Two lead-acid batteries ride in the belly of a ride-on scooter, and are lowered out of it for a change. This tray carries them.

- Each battery is 181 mm long, 77 mm wide and 170 mm high, and weighs 5.7 kg. They stand side by side, lengthwise.
- Datum: the undersides of two rails, 25 mm wide and 200 mm apart between centres. They have M6 threads 66.5 mm ahead of and behind the tray's middle. A cable tie, 4.8 mm wide and 1.3 mm thick, goes round each rail 14.5 mm ahead of that middle.
- A strap, 30 mm wide, comes down outside each wall at mid-length, to an M5 stud 33 mm below the datum.
- At the front it carries a fuse holder on one M5 stud, and a connector on two M3 studs 19 mm apart, in reach from below.
- It may hang 100 mm below the rails. Shocks reach 3 g.
- 300 a year.

At 300 a year a folded sheet needs no tooling. I use 1.5 mm aluminium 5052-H32, which bends well and needs no paint.

The tray is a trough 158 mm wide inside, with flanges that bolt under the rails. Its underside hangs 88 mm below them. End lips stand 184 mm apart, leaving the batteries 1.5 mm at each end. The rear lip is 30 mm high; the front one rises to 78 mm to carry fuse and connector.

At mid-length each flange is notched 40 mm wide, so the strap can pass down outside the wall to its stud. The notch also clears the cable ties under the rails, by 3 mm.

At 3 g each side carries 170 N, about 20 mm in from its screws. The notch leaves 138 mm of flange, and the two screw holes 124 mm of that. That is 3.4 N m on 46.5 mm³, or 73 MPa, under two fifths of yield. The flanges' holes are 7 mm, for M6 screws.

The part in build123d (millimetres):

```python
"""Battery tray. Its tall front lip carries the fuse and the pack's socket."""

import itertools
from build123d import *

SIDES = (-1, 1)  # left, right
RAIL_H = 40
RAIL_Y = 100
RAIL_Z = 348
RAIL_UNDER = RAIL_Z - RAIL_H / 2
TRAY_NUTS = (208, 341)
SHEET = 1.5
SHEET_BEND = 1.5
CLEAR = {3: 3.4, 4: 4.5, 5: 5.5, 6: 6.6, 8: 9, 10: 10.4}  # holes for screws
BATTERY_X = sum(TRAY_NUTS) / 2
PAN_Z, PAN_Y, FLANGE_Y = 240, 79, 112  # underside, inside half width, edge of the flanges
TRAY_L = 178
LIP_X = 92
LIP_W = 120
LIP_H = (78, 30)
NOTCH = (40, 16)
STUD_Z = 295
FUSE_AT = (-42, -66)
PACK_PLUG_AT = (18, -44)
PACK_PLUG_HOLES = 19


def bent_section(line):
    """A strip of sheet, bent along a centre line."""
    line = [Vector(p) for p in line]
    ways = [(b - a).normalized() for a, b in itertools.pairwise(line)]
    lefts = [Vector(-way.Y, way.X) * SHEET / 2 for way in ways]
    mitres = [lefts[0], *((a + b) / (1 + a.dot(b) / a.dot(a)) for a, b in itertools.pairwise(lefts)), lefts[-1]]
    with BuildSketch() as section:
        Polygon(*[p - m for p, m in zip(line, mitres)], *[p + m for p, m in zip(line, mitres)][::-1], align=None)
        for corner, mitre, before, after in zip(line[1:], mitres[1:], ways, ways[1:]):
            for side in SIDES:
                fillet(section.vertices().sort_by_distance(corner + mitre * side)[0], SHEET_BEND + SHEET * (side * before.cross(after).Z < 0))
    return section.sketch


def hat(length, middle, nuts):
    """A trough that hangs under the two rails by its flanges. The origin is the middle of its underside."""
    wall, floor, flange = PAN_Y + SHEET / 2, SHEET / 2, RAIL_UNDER - PAN_Z - SHEET / 2
    with BuildPart() as trough:
        with BuildSketch(Plane.YZ):
            add(bent_section([(-FLANGE_Y, flange), (-wall, flange), (-wall, floor), (wall, floor), (wall, flange), (FLANGE_Y, flange)]))
        extrude(amount=length / 2, both=True)
        with Locations(*[(x - middle, side * RAIL_Y) for x in nuts for side in SIDES]):
            Hole(CLEAR[6] / 2 + 0.2)
    return trough.part


FRONT_LIP = Plane((-LIP_X, 0, 0), (0, 1, 0), (-1, 0, 0))

lip = LIP_X + SHEET / 2
with BuildPart() as tray:
    add(hat(TRAY_L, BATTERY_X, TRAY_NUTS))
    with BuildSketch(Plane.XZ):
        add(bent_section([(-lip, LIP_H[0]), (-lip, SHEET / 2), (lip, SHEET / 2), (lip, LIP_H[1])]))
    extrude(amount=LIP_W / 2, both=True)
    with BuildSketch(Plane.XZ):  # way for the strap, and its studs
        with Locations((0, RAIL_UNDER - PAN_Z)):
            RectangleRounded(NOTCH[0], 2 * NOTCH[1], 3)
        with Locations((0, STUD_Z - PAN_Z)):
            Circle(5 / 2)
    extrude(amount=FLANGE_Y + 1, both=True, mode=Mode.SUBTRACT)
    with BuildSketch(FRONT_LIP):
        with Locations(FUSE_AT):
            Circle(5 / 2)
        with Locations(PACK_PLUG_AT), GridLocations(0, PACK_PLUG_HOLES, 1, 2):
            Circle(3 / 2)
    extrude(amount=SHEET, mode=Mode.SUBTRACT)

result = tray.part
```
